- Floor of a 6 kg wafer pre-aligner; it ties the housing together and bolts to a flat shelf. 150 a year.
- Datum: middle of the underside; x along the length, z up.
- Shelf: M4 bolts on 277.5 x 147.5; room 320 x 180. Nothing may stand below z = 0.
- Two walls, 233 long and 8 thick, stand on the shelf too. Their outer faces are at y = ±77.5; their M2.5 screws come in level at x = -103.5, 0 and 103.5, z = 3.2.
- A guide column, 10 x 40, stands on top at x = -42, with M4 threads in its foot at y = ±13.
- Two circuit boards on M3 spacers: (-103.5 and -54.5; 55.5 and -27), (29 and 78; 28.5 and -54).
- M3 cable mounts at (-42, -56), (-4, -56), (-35, 46), (40, 46).
- Protective earth, M3, at (110, -60): it must conduct.
- Cleanroom air, alcohol wipes.

The plate is mostly a map of holes, so it is milled from 6.35 aluminium plate. That thickness takes M2.5 threads in the long edges with 1.9 of metal above and below, and lets the column's M4 heads sink flush into the underside.

The outline is 285 x 155. Each long side is cut back by 8 over 233.2, so that the walls finish flush with the plate. A cutter leaves a radius in those inner corners, where the wall is square; 4.5 holes clear them.

The shelf bolts get 4.8 holes. Only 1.25 of metal is left outside them at the rounded corners, which is the price of a short plate on a fixed pattern.

All board spacers, cable mounts and the earth screw use the same M3 thread, right through. The finish is electroless nickel: it stands wiping and conducts under the earth screw, where anodising would insulate.

The part in CadQuery (millimetres):

```python
"""Base plate."""

import cadquery as cq

PLATE = 6.35
EDGE = 0.4
PITCH = {2: 0.4, 2.5: 0.45, 3: 0.5, 4: 0.7, 5: 0.8, 8: 1.25}
CLEAR = {2: 2.4, 2.5: 2.9, 3: 3.4, 4: 4.5}
SUNK_HEAD = 2.24
BASE_L, BASE_W, BASE_R = 285, 155, 4
MOUNT_X, MOUNT_Y, MOUNT_D = 277.5, 147.5, 4.8
WALL_L = 233
WALL_T = 8
WALL_Y = BASE_W / 2
INNER_Y = WALL_Y - WALL_T
WALL_RELIEF_D, WALL_RELIEFS = 4.5, [(i * (WALL_L / 2 - 1.3), j * (INNER_Y + 1.4)) for i in (-1, 1) for j in (-1, 1)]  # in the base's corners
FRAME_SCREW_X = (-103.5, 0, 103.5)
EDGE_THREAD = 7  # depth of the threads in the plates' edges
CARRIAGE_X = -24
BLOCK_H = 13
RAIL_X = CARRIAGE_X - BLOCK_H
COLUMN_T = 10
COLUMN_SCREW_Y = 13
COLUMN_X = RAIL_X - COLUMN_T / 2
BOARD_SCREWS, BOARD_NOTCHES = ([(x, y) for x in (-24.5, 24.5)] for y in (40.5, -42))  # screwed at the rear; the front slides onto keyhole spacers
BOARDS = {  # middle x, y
    "Controller board": (-79, 15),
    "Drive board": (53.5, -12),
}
BASE_TIES = [(-42, -56), (-4, -56), (-35, 46), (40, 46)]  # x, y
EARTH_X = 110
EARTH_Y = -60


def tap(places, d, depth):
    """Blind threads; the tap drill goes three pitches deeper."""
    thread = places.circle(d / 2).extrude(depth)
    return thread.union(places.circle((d - PITCH[d]) / 2).extrude(depth + 3 * PITCH[d]))


COLUMN_SCREWS = [(COLUMN_X, -COLUMN_SCREW_Y), (COLUMN_X, COLUMN_SCREW_Y)]
FLOOR_BOARD_HOLES = [(x + u, y + v) for x, y in BOARDS.values() for u, v in BOARD_SCREWS + BOARD_NOTCHES]

part = (
    cq.Workplane("XY")
    .rect(BASE_L, BASE_W)
    .extrude(PLATE)
    .edges("|Z")
    .fillet(BASE_R)
    .faces(">Z")
    .workplane(origin=(0, 0, PLATE))
    .pushPoints([(0, -WALL_Y), (0, WALL_Y)])
    .rect(WALL_L + 0.2, 2 * WALL_T)
    .cutThruAll()
    .pushPoints(WALL_RELIEFS)
    .circle(WALL_RELIEF_D / 2)
    .cutThruAll()
    .rarray(MOUNT_X, MOUNT_Y, 2, 2)
    .cskHole(MOUNT_D, MOUNT_D + 2 * EDGE, 90)
    .pushPoints(FLOOR_BOARD_HOLES + BASE_TIES + [(EARTH_X, EARTH_Y)])
    .hole(3)  # M3
)

threads = tap(
    cq.Workplane("XZ", origin=(0, INNER_Y, PLATE / 2)).pushPoints([(x, 0) for x in FRAME_SCREW_X]),
    2.5,
    EDGE_THREAD,
)
part = part.cut(threads).cut(threads.mirror("XZ"))

result = (
    part.faces("<Z")
    .workplane(origin=(0, 0, 0))
    .pushPoints(COLUMN_SCREWS)
    .cskHole(CLEAR[4], SUNK_HEAD * 4, 90)
)
```
